A mower's two long knives slide on each other. Each is driven at one end; this part keeps the other end from lifting. Heights are from the shearing face, y is rearward from the knife's centre line, x outward from the fixing bolts.

- Fixing: a seat on the cutter bar, y 50 to 110 and x ±28, with M8 threads at x 0, y 65 and 95. Shims on it bring the part's underside to 12 mm.
- A bracket occupies the bar from x 27 outward.
- The knife's blades are 2.5 mm thick. A back bar lies on them at y ±9, with rivet heads up to 10.3 mm high.
- The last blade is 60 mm wide at its root and is centred at x 42 when furthest out; from there the knife strokes 33 mm inward along x, which brings the blade's centre to x 9.
- Hold the blade down ahead of the back bar, against about 150 N, with little play.
- Grit and wet grass; twenty a year.

The blade rubs under this part all day in grit, so it is cut from 5 mm wear steel of 450 HB. That steel cracks in tight bends; the single 20 degree fold has a 10 mm radius.

The flat part lies 12 mm up and passes over the rivet heads with 1.7 mm to spare. Ahead of the back bar a tongue 24 mm wide folds down and ends 0.2 mm above the blade, close enough to keep the knives in shear without clamping them. Shims under the clip restore that gap as things wear.

The bracket stops the bolts from sitting behind the last blade. The clip is therefore 46 mm wide on its seat, then steps outward, so that the tongue lies at x 14 to 38.

At the front bolt's hole, 150 N on a 98 mm lever gives 14.7 N m, or about 95 MPa. Two 9 mm holes take the bolts.

The model, in FreeCAD:

```python
"""Knife clip."""

import math
import FreeCAD as App
import Part
from FreeCAD import Vector

BAR = (1510, 60, 30)
BAR_Y = -1110
KNIFE_Y = -1190
SECTION_T = 2.5
CLIP_W = 46
CLIP_T = 5
CLIP_LIFT = 12
CLIP_SLOPE = 20
CLIP_TIP = (14, 38)
CLIP_GAP = 0.2
CLIP_BOLTS = 30
CLEAR = {3: 3.4, 4: 4.5, 5: 5.5, 6: 6.6, 8: 9, 10: 11, 12: 13.5}  # ISO 273 medium clearance holes
SIDES = (-1, 1)


def outline(corners, z):
    """A face at height z through corners (x, y) or (x, y, radius)."""
    points = [Vector(c[0], c[1], z) for c in corners]
    turns = []
    for i, corner in enumerate(corners):
        if len(corner) == 3:
            radius = corner[2]
            back = (points[i - 1] - points[i]).normalize()
            ahead = (points[(i + 1) % len(points)] - points[i]).normalize()
            angle = back.getAngle(ahead) / 2
            start = points[i] + back * (radius / math.tan(angle))
            end = points[i] + ahead * (radius / math.tan(angle))
            middle = points[i] + (back + ahead).normalize() * (radius / math.sin(angle) - radius)
            turns.append((start, middle, end))
        else:
            turns.append((points[i],))
    edges = []
    for i, turn in enumerate(turns):
        edges.append(Part.LineSegment(turns[i - 1][-1], turn[0]).toShape())
        if len(turn) == 3:
            edges.append(Part.Arc(*turn).toShape())
    return Part.Face(Part.Wire(edges))


def pad(corners, depth, z):
    return outline(corners, z).extrude(Vector(0, 0, depth))


CLIP_BOLT_Y = [BAR_Y + s * CLIP_BOLTS / 2 for s in SIDES]
CLIP_HOLES = [Vector(0, y - KNIFE_Y, CLIP_LIFT) for y in CLIP_BOLT_Y]

radius, half, (inner, outer), fold = 2 * CLIP_T, CLIP_W / 2, CLIP_TIP, -6
tail, slope = BAR_Y + BAR[1] / 2 - KNIFE_Y, math.radians(CLIP_SLOPE)
reach = (CLIP_LIFT - SECTION_T - CLIP_GAP - radius * (1 - math.cos(slope))) / math.sin(slope)

plate = pad([(-half, tail, 5), (-half, 50, 10), (inner, 2), (inner, fold), (outer, fold), (outer, 16, 10), (half, 36, 10), (half, tail, 5)], CLIP_T, CLIP_LIFT)

# The tip bends down about an axis below the sheet
centre, axis = Vector(0, fold, CLIP_LIFT - radius), Vector(1, 0, 0)
top = CLIP_LIFT + CLIP_T
section = Part.Face(Part.makePolygon([Vector(x, fold, z) for x, z in ((inner, CLIP_LIFT), (outer, CLIP_LIFT), (outer, top), (inner, top), (inner, CLIP_LIFT))]))
bend = section.revolve(centre, axis, CLIP_SLOPE)
tip = pad([(outer, fold), (inner, fold), (inner, fold - reach, 3), (outer, fold - reach, 3)], CLIP_T, CLIP_LIFT)
tip = tip.rotated(centre, axis, CLIP_SLOPE)

clip = plate.multiFuse([bend, tip])
clip = clip.cut([Part.makeCylinder(CLEAR[8] / 2, CLIP_T, p) for p in CLIP_HOLES])

result = clip.removeSplitter()
Part.show(result)
```
